Design the worm that drives a rotary table's bronze wheel: 240 teeth, normal module 6, 1,443.5 mm pitch diameter, axes 765 mm apart, ratio 240:1. It runs in oil at up to 667 rpm, both ways.

Positions are along its axis from the middle of the mesh. Two taper roller bearings, 60 x 95 x 23 mm, are set back to back, their outer faces 403 and 265 mm to the left. An M55 x 2 locknut, 22 mm wide, holds them. Their cartridge can move the worm 10 mm to the right, and this must take up 0.2 mm of wheel play. The worm is fitted from the left through a 125 mm bore.

On the right, a hollow drive shaft begins at 204 mm. It has a 1:10 taper socket, 42 mm across if extended to 200 mm, and an M12 screw through it draws the joint tight.

Peak torque is 330 N m, tooth thrust in cutting 14.3 kN. Build rate: 20 a year.

Play is taken up by giving the two flanks different leads. Ten millimetres must remove 0.2 mm, or 0.02 mm per millimetre; over a lead of 18.9 mm that makes 0.38 mm. The thread thickens to the left, so moving the worm right brings thicker thread into mesh. Where the full thread ends on the thin side, its tip is still 3.7 mm wide.

One start gives 240:1. The pitch diameter of 86 mm fits the axes' distance, and the 98 mm tip passes the 125 mm bore.

Thrust to the left enters the taper bearings through a 70 mm shoulder, thrust to the right through the locknut. Between their seats the shaft is 1 mm thinner, so only the seats need grinding.

The taper shank centres the drive shaft without play. The groove beside it, 41 mm across, sees 16 x 330,000 / (π x 41³) = 24 N/mm² at peak torque.

31CrMoV9 is turned, each flank at its own lead, then nitrided, which gives hard flanks with little distortion. Seats, shank and flanks are ground in one holding between centres, so the thread runs true to its bearings.

The part in CadQuery (millimetres):

```python
"""Worm. Its origin is the middle of the mesh. After nitriding, flanks, seats and shank are ground in one holding between its centres."""

import cadquery as cq
from math import cos, pi, radians, tan

PITCH = {4: 0.7, 5: 0.8, 6: 1, 8: 1.25, 10: 1.5, 12: 1.75, 16: 2, 24: 3, 30: 3.5, 36: 4}  # ISO 261
CORE = {4: 3.3, 5: 4.2, 6: 5, 8: 6.8, 10: 8.5, 12: 10.2, 16: 14, 24: 21, 30: 26.5, 36: 32}
BREAK, EDGE, THREAD_START, LEAD_IN = 0.5, 1, 1.5, (1, 3)
RELIEF, RELIEF_W = 0.5, 3  # undercut at a ground shoulder
CENTRE_HOLE = 10  # mouth of a 60 degree centre
MODULE, WHEEL_TEETH, LEAD_ANGLE, PRESSURE_ANGLE = 6, 240, 4, 20  # normal module; one start, right hand
WHEEL_D = MODULE * WHEEL_TEETH / cos(radians(LEAD_ANGLE))
WORM_D = 86
LEAD = pi * WHEEL_D / WHEEL_TEETH
LEAD_STEP = 0.38  # the two flanks' leads differ by this: the thread thickens toward the cartridge
THREAD_L, WORM_BODY_D = 160, 70
WORM_TIP_D, WORM_ROOT_D = WORM_D + 2 * MODULE, WORM_D - 2.5 * MODULE
FLANK_SLOPE = tan(radians(PRESSURE_ANGLE)) / cos(radians(LEAD_ANGLE))  # in the axial plane
TAPER = (60, 95, 23, 17.5)  # bearing 32012: bore, outside, width, width of the cup
TAPER_X = (-403, -265)  # outer faces of the pair, set back to back
WORM_NUT = (55, 2, 75, 22)  # locknut: thread, pitch, outside, width
WORM_ENDS = (-428, 260)
SHANK_D = 42
SHANK_X = 200
SHANK_TAPER = 1 / 10
DRAW_SCREW = 12
DRAW_THREAD_L = 30
DRAW_CENTRE = 16


def flank_z(turn, side, r):
    """Where one side of the worm's groove lies at the radius r, so many turns from the middle."""
    return turn * (LEAD + side * LEAD_STEP / 2) + side * (LEAD / 4 + (r - WORM_D / 2) * FLANK_SLOPE)


def thread_gap(turn):
    """The worm's groove in the axial plane."""
    root, mouth = WORM_ROOT_D / 2, WORM_TIP_D / 2 + 1
    return [(r, flank_z(turn, side, r)) for r, side in ((root, -1), (mouth, -1), (mouth, 1), (root, 1))]


def shank_r(x):
    return (SHANK_D - (x - SHANK_X) * SHANK_TAPER) / 2


def worm_outline():
    """Locknut's thread, the taper bearings' seats with a waist between them, body, thread, body, taper shank."""
    half, (outer, inner), (nut, pitch, *_), (start, end) = THREAD_L / 2, TAPER_X, WORM_NUT, WORM_ENDS
    ramp, seat = (WORM_TIP_D - WORM_BODY_D) / 2, TAPER[2] + 2
    nut_r, seat_r, body_r, tip_r = nut / 2, TAPER[0] / 2, WORM_BODY_D / 2, WORM_TIP_D / 2
    shoulder = outer + pitch
    return [
        # 60 degree centre
        (0, start + CENTRE_HOLE / 2 / tan(radians(30))),
        (CENTRE_HOLE / 2, start),
        # locknut's thread and its runout
        (nut_r - THREAD_START, start),
        (nut_r, start + THREAD_START),
        (nut_r, shoulder - 2 * pitch),
        (nut_r - 1.5, shoulder - 2 * pitch),
        (nut_r - 1.5, shoulder),
        # bearing seats, waist and undercut
        (seat_r - BREAK, shoulder),
        (seat_r, shoulder + BREAK),
        (seat_r, outer + seat),
        (seat_r - RELIEF, outer + seat),
        (seat_r - RELIEF, inner - seat),
        (seat_r, inner - seat),
        (seat_r, inner - RELIEF_W),
        (seat_r - RELIEF, inner - RELIEF_W),
        (seat_r - RELIEF, inner),
        # body and thread
        (body_r - BREAK, inner),
        (body_r, inner + BREAK),
        (body_r, -half),
        (tip_r, -half + ramp),
        (tip_r, half - ramp),
        (body_r, half),
        (body_r, SHANK_X - EDGE),
        (body_r - EDGE, SHANK_X),
        # taper shank
        (SHANK_D / 2 - RELIEF, SHANK_X),
        (SHANK_D / 2 - RELIEF, SHANK_X + RELIEF_W),
        (shank_r(SHANK_X + RELIEF_W), SHANK_X + RELIEF_W),
        (shank_r(end - LEAD_IN[1]), end - LEAD_IN[1]),
        (shank_r(end) - LEAD_IN[0], end),
        # 60 degree centre
        (DRAW_CENTRE / 2, end),
        (0, end - DRAW_CENTRE / 2 / tan(radians(30))),
    ]


worm = cq.Workplane("XZ").polyline(worm_outline()).close().revolve(360, (0, 0, 0), (0, 1, 0))

# tapped hole for the draw screw
worm = (
    worm.faces(">Z")
    .workplane(origin=(0, 0, WORM_ENDS[1]))
    .cboreHole(CORE[DRAW_SCREW], DRAW_SCREW, DRAW_THREAD_L, DRAW_THREAD_L + 3 * PITCH[DRAW_SCREW])
)

# thread, one turn of the groove at a time
turns = round(THREAD_L / 2 / LEAD) + 1
for turn in (k - 0.5 for k in range(-turns, turns + 1)):
    path = cq.Wire.makeHelix(LEAD, LEAD, WORM_D / 2, center=cq.Vector(0, 0, turn * LEAD))
    groove = (
        cq.Workplane("XZ")
        .polyline(thread_gap(turn))
        .close()
        .polyline(thread_gap(turn + 1))
        .close()
        .sweep(path, multisection=True, isFrenet=True)
    )
    worm = worm.cut(groove)

result = worm
```
